A clutch plate has to turn a shaft and still be free to lift 0.25 mm; this disc links the two. It rests on a washer at the shaft's lower end. Heights are from that washer's top.
- Shaft: 9.97 mm, with a 3 x 18 mm cross pin centred 3.8 mm up.
- Above: a thrust washer, 16 mm across, its underside 5.5 mm up.
- Clutch plate: 33 mm bore, its underside resting on the disc 3.45 mm up when open. These two heights set the clutch's gap.
- Three sleeves under the plate, 4.5 mm across on a 39.4 mm circle, slide through the disc. Round each, a 6 mm spring, 3 mm long as fitted, pushes up on the disc from 1.55 mm below the washer's top.

Torque reaches 5.7 N m in a jam, either way. It runs dry, at up to 865 rpm. 5,000 a year.

Two heights matter here, because they set the clutch gap: the hub is 5.5 mm high, and the flange's upper face lies at 3.45 mm. The flange is 2 mm thick, which puts its underside at 1.45 mm and gives the springs their 3 mm.

The cross pin lies in a slot in the hub's top, 19 x 3.2 mm and 3.4 mm deep. The hub is 23 mm across, so the slot is closed at both ends and the pin can't creep out. The pin lies 0.2 mm below the top, so the thrust washer bears on the hub. In a jam each half of the pin presses with about 5.7/0.014 = 407 N on a narrow line, so the disc is hardened.

The sleeve holes are 4.8 mm, for free sliding, and the 48 mm flange leaves 1.9 mm outside them. All the walls are straight along the axis, so the part is pressed and sintered with its holes and slot.

The part in build123d (millimetres):

```python
"""Drive disc."""

from math import cos, radians, sin
from build123d import *

THRUST_WASHER = 1
ROTOR_Z = 16
CLUTCH_GAP = 0.25
PLATE_T = 2.8
SLEEVE = (3.2, 4.5, 5)
SLEEVE_R, SLEEVE_ANGLES = 19.7, (0, 120, 240)
DISC_T, DISC_R, DISC_HUB_R, DISC_HUB, DISC_BORE, DISC_PIN_L = 2, 24, 11.5, 5.5, 10.15, 18
PLATE_Z = ROTOR_Z - CLUTCH_GAP - PLATE_T
DISC_Z = ROTOR_Z - THRUST_WASHER - DISC_HUB
ON_FLOOR = (Align.CENTER, Align.CENTER, Align.MIN)
HANGING = (Align.CENTER, Align.CENTER, Align.MAX)


def polar(radius, angle):
    return radius * cos(radians(angle)), radius * sin(radians(angle))


def pin_slot():
    with BuildSketch() as slot:
        RectangleRounded(DISC_PIN_L + 1, 3.2, 0.8)
    return slot.sketch


with BuildPart() as disc:
    Cylinder(DISC_HUB_R, DISC_HUB, align=ON_FLOOR)
    with Locations((0, 0, PLATE_Z - DISC_Z)):
        Cylinder(DISC_R, DISC_T, align=HANGING)
    extrude(pin_slot().moved(Pos(Z=DISC_HUB)), -3.4, mode=Mode.SUBTRACT)
    Hole(DISC_BORE / 2)
    with Locations([polar(SLEEVE_R, a) for a in SLEEVE_ANGLES]):
        Hole(SLEEVE[1] / 2 + 0.15)

result = disc.part
```
